- One at each end of a servo motor's rotor: clamps the stack of sheets and offers metal that can be drilled away for balancing.
- Datum: the end face of the stack; mm outward from it.
- Shaft: 22 diameter over the first 8 mm. At the drive end a 29 mm shoulder follows there, and the stack's position depends on it.
- Magnets: around the stack, out to 49.4 diameter, ending 0.4 short of the datum. Their field must not be short-circuited.
- The stator leaves a 51 mm bore around the part.
- Turns at up to 4,500 rpm; the rotor weighs 1.2 kg.
- 6,000 a year.

The magnets end 0.4 mm away, so a steel plate would carry part of their flux round the air gap. Brass does not. It is also three times as heavy as aluminium, so each balancing hole corrects three times as much. C360 turns cleanly, and the plate is parted off from bar.

The disc is 48 mm across, 1.5 mm clear of the stator's bore all round, and 3 mm thick. That puts the metal for balancing far from the axis.

A hub of 29 mm, as large as the shaft's shoulder, brings the length to 8 mm. At the drive end it fills the space from shoulder to stack exactly and so places the stack. It also gives the press fit 7 mm of grip between its chamfers, where the disc alone would give 2. The bore is 21.95 mm, 0.05 under the shaft, with a 0.5 mm chamfer at both ends to start it straight.

The model, in build123d:

```python
"""Balance plate."""

from build123d import *

LEAD_IN = 0.5               # chamfer at both ends of the bore and on the outer edges of disc and hub
ROTOR_SEAT_D = 22
PLATE_D, PLATE_T, PLATE_HUB_D, PLATE_L, PLATE_GRIP = 48, 3, 29, 8, 0.05


def outline(corners, plane=Plane.XY):
    """A sketch through corners (x, y) or (x, y, radius)."""
    with BuildSketch(plane) as sketch:
        with BuildLine():
            Polyline(*[c[:2] for c in corners], close=True)
        make_face()
        for radius in sorted({c[2] for c in corners if len(c) > 2}):
            spots = [Vector(c[:2]) for c in corners if c[2:] == (radius,)]
            fillet([v for v in sketch.vertices() if any((Vector(v) - s).length < 1e-6 for s in spots)], radius)
    return sketch.sketch


def turn(profile, mode=Mode.ADD):
    """Revolves a profile of (radius, z) about z."""
    revolve(outline(profile, Plane.XZ), Axis.Z, mode=mode)


bore = (ROTOR_SEAT_D - PLATE_GRIP) / 2
with BuildPart() as plate:
    turn([(bore + LEAD_IN, 0), (PLATE_D / 2, 0), (PLATE_D / 2, PLATE_T - LEAD_IN), (PLATE_D / 2 - LEAD_IN, PLATE_T), (PLATE_HUB_D / 2, PLATE_T, 0.8),
          (PLATE_HUB_D / 2, PLATE_L - LEAD_IN), (PLATE_HUB_D / 2 - LEAD_IN, PLATE_L), (bore + LEAD_IN, PLATE_L), (bore, PLATE_L - LEAD_IN), (bore, LEAD_IN)])

result = plate.part
```
